Feeder lugs and neutral conductors of a panelboard stand on insulating supports above an earthed steel pan. Datum: pan's face, midway between the support's two conductor bolts; x runs through both.
- The copper's underside is at 63.5 mm. Insulating paper, 0.76 mm thick, lies on the pan.
- Hold two threaded brass inserts at x ±22.2 mm: shanks 20 mm across and 16 deep, heads 28 mm across and 14 high, bearing directly on the copper.
- Two M6 cap screws enter the pan at x ±52 mm, driven from the front.
- A brace, 12.7 mm thick with 28.4 mm holes, drops over the heads and rests on the support.
- A 65 kA fault leaves 5.4 kN along x at the brace.
- Keep 25.4 mm of air between live and earthed metal.
- Other supports stand as near as 137.5 mm in x and 76.5 mm in y.
- 10,000 a year.

At 10,000 a year an insulator with metal threads is best moulded round them. It is glass-polyester (BMC), compression moulded over the two inserts, which stay at their true pitch.

Copper height less paper and insert heads leaves 63.5 - 0.76 - 14 = 48.74 mm. Two pillars fill it, 36 mm across at the foot and 34 at the top, which leaves a ledge round each head for the brace. They are cored from below to walls of about 6 mm, so that no thick lump cures slowly, and 6 mm stays solid under each insert.

An 8 mm web joins the pillars, so they resist the fault's push together. The foot's bending beside its screws has to be tested.

The foot is 124 × 44 × 10 mm and clears the nearest support by 13.5 mm. Its screws stand outside the pillars, open to a driver from the front, with 33 mm of air from their heads to the live inserts.

CAD program (build123d, mm):

```python
"""Lug base. Moulded over two inserts at the NEMA pitch."""

from math import radians, tan
from build123d import *

GA12 = 2.66
EDGE_BREAK = 0.4
PAN_Z = 18
PAN_TOP = PAN_Z + GA12
BAR_T = 6.35
AIR_GAP = 25.4
BAR_PITCH = BAR_T + AIR_GAP
BAR_Z = [PAN_TOP + AIR_GAP + i * BAR_PITCH for i in range(3)]
PAPER_T = 0.76
DRAFT = 1.5
ROOT = 1
PAD_Z = BAR_Z[1] + BAR_T
NEMA_PITCH = 1.75 * IN
LUG_FOOT_T, LUG_FOOT_W, LUG_FOOT_L, LUG_FOOT_SCREWS, LUG_FOOT_HOLE = 10, 44, 124, 104, 7.6
PILLAR_R, PILLAR_WALL, PILLAR_WEB_L, PILLAR_WEB_T, PILLAR_WEB_TOP = 18, 6, 24, 8, -4
INSERT_D = 20
INSERT_L = 16
INSERT_HEAD_D = 28
INSERT_HEAD_H = 14
INSERT_GROOVE_D, INSERT_GROOVE_W, INSERT_GROOVE_Z = 16, 4, -8
PILLAR_Z = PAD_Z - INSERT_HEAD_H
LUG_BASE_H = PILLAR_Z - PAN_TOP - PAPER_T
UP = (Align.CENTER, Align.CENTER, Align.MIN)
FLIP = Rot(180, 0, 0)


def outline(corners):
    """A closed sketch; a corner's third number is its radius."""
    with BuildSketch(mode=Mode.PRIVATE) as shape:
        Polygon(*[corner[:2] for corner in corners], align=None)
        for u, v, radius in [corner for corner in corners if len(corner) == 3]:
            fillet(shape.vertices().sort_by_distance((u, v, 0))[0], radius)
    return shape.sketch


def drafted(root, tip, points, r, mode=Mode.ADD, draft=DRAFT):
    """Round bosses or cored holes that narrow from the level of their root to that of their tip."""
    with Locations(*[Pos(x, y, root) * (Rot(0, 0, 0) if tip > root else FLIP) for x, y in points]):
        Cone(r, r - abs(tip - root) * tan(radians(draft)), abs(tip - root), align=UP, mode=mode)


def pads(root, tip, points, width, length, radius, mode=Mode.ADD, draft=DRAFT):
    """Oblong ribs, pads or pockets that narrow from the level of their root to that of their tip."""
    with BuildPart(mode=Mode.PRIVATE) as pad:
        with BuildSketch():
            RectangleRounded(width, length, radius)
        extrude(amount=abs(tip - root), taper=draft)
    with Locations(*[Pos(x, y, root) * (Rot(0, 0, 0) if tip > root else FLIP) for x, y in points]):
        add(pad.part, mode=mode)


def roots(piece, level, radius=ROOT):
    """Blends the ribs and bosses that stand on the widest face at this level."""
    floor = piece.faces().filter_by(Plane.XY).filter_by_position(Axis.Z, level - 0.01, level + 0.01).sort_by(SortBy.AREA)[-1]
    fillet([edge for wire in floor.inner_wires() for edge in wire.edges()], radius)


def turned(*profile):
    """Adds a body of revolution about z from (radius, height) corners."""
    revolve(Plane.XZ * outline(profile), Axis.Z)


def nema_holes(x, y):
    """One row of a NEMA pad, across the run of a strap."""
    return [(x - NEMA_PITCH / 2, y), (x + NEMA_PITCH / 2, y)]


def insert_blank():
    """The head stands proud of the moulding as the nut under the copper. A groove and a knurl anchor the shank."""
    r, core, head, groove_end = INSERT_D / 2, INSERT_GROOVE_D / 2, INSERT_HEAD_D / 2, INSERT_GROOVE_Z - INSERT_GROOVE_W
    with BuildPart() as blank:
        # The knurl is drawn smooth
        turned((0, -INSERT_L), (r - EDGE_BREAK, -INSERT_L), (r, EDGE_BREAK - INSERT_L), (r, groove_end), (core, groove_end), (core, INSERT_GROOVE_Z),
               (r, INSERT_GROOVE_Z), (r, 0), (head, 0), (head, INSERT_HEAD_H - EDGE_BREAK), (head - EDGE_BREAK, INSERT_HEAD_H), (0, INSERT_HEAD_H))
    return blank.part


def lug_base_body():
    """Two cored pillars, a web between them and a foot; the pillars end at z = 0."""
    pillars, foot, roof = nema_holes(0, 0), LUG_FOOT_T - LUG_BASE_H, -INSERT_L - PILLAR_WALL
    with BuildPart() as base:
        pads(-LUG_BASE_H, foot, [(0, 0)], LUG_FOOT_L, LUG_FOOT_W, 8)
        drafted(foot, 0, pillars, PILLAR_R)
        roots(base, foot, 3 * ROOT)
        pads(foot, PILLAR_WEB_TOP, [(0, 0)], PILLAR_WEB_L, PILLAR_WEB_T, 2)
        drafted(-LUG_BASE_H, roof, pillars, PILLAR_R - PILLAR_WALL, Mode.SUBTRACT)
        fillet(base.edges().filter_by(GeomType.CIRCLE).filter_by_position(Axis.Z, roof - 0.01, roof + 0.01), 4 * ROOT)
        drafted(-LUG_BASE_H, foot, foot_holes(), LUG_FOOT_HOLE / 2, Mode.SUBTRACT)
    return base.part


def foot_holes():
    return [(-LUG_FOOT_SCREWS / 2, 0), (LUG_FOOT_SCREWS / 2, 0)]


body, blank = lug_base_body(), insert_blank()
with BuildPart() as base:
    add(body)
    with Locations(*nema_holes(0, 0)):
        add(blank, mode=Mode.SUBTRACT)

result = base.part
```
